A cabinet for a benchtop router's electrics, 270 mm wide, stands beside the router on its bench and needs its rear, top and front closed; 300 are built a year. The two side walls are flat and five-sided, 497 mm deep, from 35 to 588.5 mm above the bench, with the upper front corner cut off at 45°, 169 mm along the top and 169 mm down the front. The operator's stop button and selector need holes of 22.3 mm with a notch, where a standing person sees and reaches them.

At the rear come an 80 mm fan with screws on a 71.5 mm square, a C20 mains inlet, a 25-pole D-sub and an M12 cable gland. An inverter stands just inside the rear, between 270 and 420 mm high, and needs air from below to above. The room is dusty, and hands touch the edges.

Rear, top, slope and front follow one another round the side walls, so I make them as one strip of 1.5 mm steel, 270 mm wide, with three bends. That leaves no seam between them and needs no tool beyond laser and press brake.

The 45° slope takes both controls, 55 mm below its upper edge and 154 mm apart. Their centres are 590 - 55 × sin 45° = 551 mm above the bench; a bench 700 to 900 mm high brings them to about 1250 to 1450 mm, where a standing person sees and reaches them. On the floor they would be 49 mm under the 600 mm that hand controls need at least, so the cabinet must not be set down there.

The fan's 76 mm hole is low in the rear wall, at 130 mm. Twelve slots of 70 × 4 mm, about 3300 mm² in all, let the air out at 500 mm. The inverter lies between the two, in the rising stream. Inlet, D-sub and gland sit above one another beside the fan. The strip's cut edges are broken by 0.3 mm, and it is powder coated after welding.

The model, in CadQuery:

```python
"""Cabinet wrap. x runs forward from the rear, y up from the bench and z across from the right side, seen from the front; places on the rear wall are (y, z)."""

import math
import cadquery as cq

CLEARANCE = {3: 3.4, 4: 4.5, 5: 5.5, 6: 6.6, 8: 9}
EDGE_BREAK = 0.3  # on cut edges that a hand meets
CABINET_W, CABINET_D, CABINET_H, CABINET_SLOPE, CABINET_T = 270, 500, 590, 170, 1.5
SKID_H = 35
CONTROLS_DOWN = 55
STOP_Z = 212
SELECTOR_Z = 58
CONTROL_HOLE = 22.3
FAN_AT = (130, 180)
FAN_HOLES = 71.5
FAN_BORE = 76
VENT_AT, VENT_L, VENT_W, VENT_STEP, VENT_ROWS = (500, 135), 70, 4, 12, 6
INLET_AT, INLET_CUT, INLET_HOLES = (200, 70), (25, 33), 42  # IEC 60320 C20
PORT_AT, PORT_CUT, PORT_HOLES, PORT_SLOT = (140, 70), (11.4, 42.5), 47.04, 3.2  # IEC 60807-3, 25 poles, mounted from behind
PUMP_LEAD_AT, GLAND_HOLE = (80, 70), 12.3  # gland M12

SLOPE = cq.Plane(origin=(CABINET_D - CABINET_SLOPE, CABINET_H, 0), xDir=(0, 0, -1), normal=(1, 1, 0))


def deburr(part, t, edge):
    """Breaks both edges of each cut face of the sheet, t thick."""
    def across(e):
        return math.isclose(e.Length(), t, abs_tol=0.001)

    edges = [e for face in part.faces().vals() if any(map(across, face.Edges())) for e in face.Edges() if not across(e)]
    return part.newObject(edges).chamfer(edge)


def cabinet_corners(inset, foot=None):
    """The side view, clockwise from the rear foot, "inset" inside the skin."""
    mitre, low = inset * math.tan(math.radians(22.5)), SKID_H + (inset if foot is None else foot)
    return [(inset, low), (inset, CABINET_H - inset), (CABINET_D - CABINET_SLOPE - mitre, CABINET_H - inset),
            (CABINET_D - inset, CABINET_H - CABINET_SLOPE - mitre), (CABINET_D - inset, low)]


def block(corners, radius):
    """The side view across the full width, with all corners but the feet rounded."""
    return (
        cq.Workplane("XY")
        .polyline(corners).close()
        .extrude(CABINET_W)
        .edges("|Z and (not <Y)").fillet(radius)
    )


# bends have an inside radius of the sheet's thickness
wrap = block(cabinet_corners(0), 2 * CABINET_T).cut(block(cabinet_corners(CABINET_T, foot=0), CABINET_T))

rear = cq.Workplane("YZ")
vents = (
    rear.center(*VENT_AT)
    .rarray(VENT_STEP, VENT_L + VENT_STEP, VENT_ROWS, 2)
    .slot2D(VENT_L, VENT_W, 90)
    .extrude(CABINET_T)
)
wrap = deburr(wrap.cut(vents), CABINET_T, EDGE_BREAK)

fan = (
    rear.center(*FAN_AT)
    .circle(FAN_BORE / 2)
    .rarray(FAN_HOLES, FAN_HOLES, 2, 2)
    .circle(CLEARANCE[4] / 2)
    .extrude(CABINET_T)
)
inlet = rear.center(*INLET_AT).rect(*INLET_CUT).extrude(CABINET_T).edges("|X").fillet(2)
inlet_holes = rear.center(*INLET_AT).rarray(1, INLET_HOLES, 1, 2).circle(CLEARANCE[3] / 2).extrude(CABINET_T)
port = rear.center(*PORT_AT).rect(*PORT_CUT).extrude(CABINET_T).edges("|X").fillet(2)
port_slot = rear.center(*PORT_AT).slot2D(PORT_HOLES + PORT_SLOT, PORT_SLOT, 90).extrude(CABINET_T)
pump_lead = rear.center(*PUMP_LEAD_AT).circle(GLAND_HOLE / 2).extrude(CABINET_T)
wrap = wrap.cut(fan).cut(inlet).cut(inlet_holes).cut(port).cut(port_slot).cut(pump_lead)

# IEC 60947-5-1, with its notch
controls = [(-STOP_Z, 0), (-SELECTOR_Z, 0)]
notch = 24.1 - CONTROL_HOLE / 2
slope = cq.Workplane(SLOPE).center(0, -CONTROLS_DOWN)
control_holes = slope.pushPoints(controls).circle(CONTROL_HOLE / 2).extrude(-CABINET_T)
notches = slope.center(0, notch / 2).pushPoints(controls).rect(3.2, notch).extrude(-CABINET_T)
wrap = wrap.cut(control_holes).cut(notches)

result = wrap
```
